The main switch of a small battery robot is pressed by a finger through a window in its shell. It needs a support on the plastic deck inside.

Datum: deck surface, middle plane, and the plane on which the switch's rim sits; distances run inward.
- Switch: snap-in rocker, cut-out 19.2 x 12.9 mm, for a panel about 2 mm thick. Its centre is 22 mm above the deck. Body and terminals reach 17 mm inward.
- Deck: M3 threaded inserts 14 mm to each side, 8 mm in.
- The battery's plug, about 16 x 8 mm, must pass along the deck beneath the switch at each battery change.
- Room: 24 mm to each side, where pillars stand; 44 mm up.
- Load: a finger push of 10 N, and collisions.
- Indoors, 6 a year.

Six a year and a light load suit a PETG print. It is printed lying on its panel. The layers then run along the panel, and a push on the switch does not pull them apart.

The panel is 36 mm wide and 32 mm tall. It is 2 mm thick because the switch's barbs snap behind that thickness. A foot 4 mm thick reaches 13 mm inward and takes the two M3 screws.

An arch 19 mm wide and 11 mm high cuts through foot and panel, so the battery's plug passes without the switch coming off. It leaves two legs of 8.5 mm. A 10 N push acts 18 mm above the foot: 180 N mm over 11.3 mm³ is 16 MPa, about a third of what PETG bears. The panel will give slightly under the finger.

At 18 mm to each side it stays clear of the pillars.

The model, in FreeCAD:

```python
"""Switch bracket. Origin on the deck, in the middle of the panel's outer face."""

import FreeCAD as App
import Part
from FreeCAD import Vector

CLEARANCE = {2: 2.2, 2.5: 2.7, 3: 3.4}
DECK_Z = 84
DECK_T = 4
DECK_TOP = DECK_Z + DECK_T
SWITCH_Y = 80
SWITCH_Z = 110
SWITCH_HOLE = (19.2, 12.9)
PANEL_W, PANEL_H, PANEL_T, PANEL_ARCH, PANEL_FOOT = 36, 32, 2, (19, 11), (13, 4)  # the battery's plug passes the arch
SWITCH_SCREWS = [(side * 14, 72) for side in (1, -1)]


def bore(location, d, depth):
    """A hole down from the location."""
    return Part.makeCylinder(d / 2, depth, location, Vector(0, 0, -1))


panel = Part.makeBox(PANEL_W, PANEL_T, PANEL_H, Vector(-PANEL_W / 2, -PANEL_T, 0))
foot = Part.makeBox(PANEL_W, *PANEL_FOOT, Vector(-PANEL_W / 2, -PANEL_FOOT[0], 0))
arch = Part.makeBox(PANEL_ARCH[0], PANEL_FOOT[0], PANEL_ARCH[1], Vector(-PANEL_ARCH[0] / 2, -PANEL_FOOT[0], 0))
switch_hole = Part.makeBox(
    SWITCH_HOLE[0], PANEL_T, SWITCH_HOLE[1],
    Vector(-SWITCH_HOLE[0] / 2, -PANEL_T, SWITCH_Z - DECK_TOP - SWITCH_HOLE[1] / 2),
)

bracket = panel.fuse(foot).cut(arch).cut(switch_hole)
for x, y in SWITCH_SCREWS:
    bracket = bracket.cut(bore(Vector(x, y - SWITCH_Y, PANEL_FOOT[1]), CLEARANCE[3], PANEL_FOOT[1]))

result = bracket.removeSplitter()
Part.show(result)
```
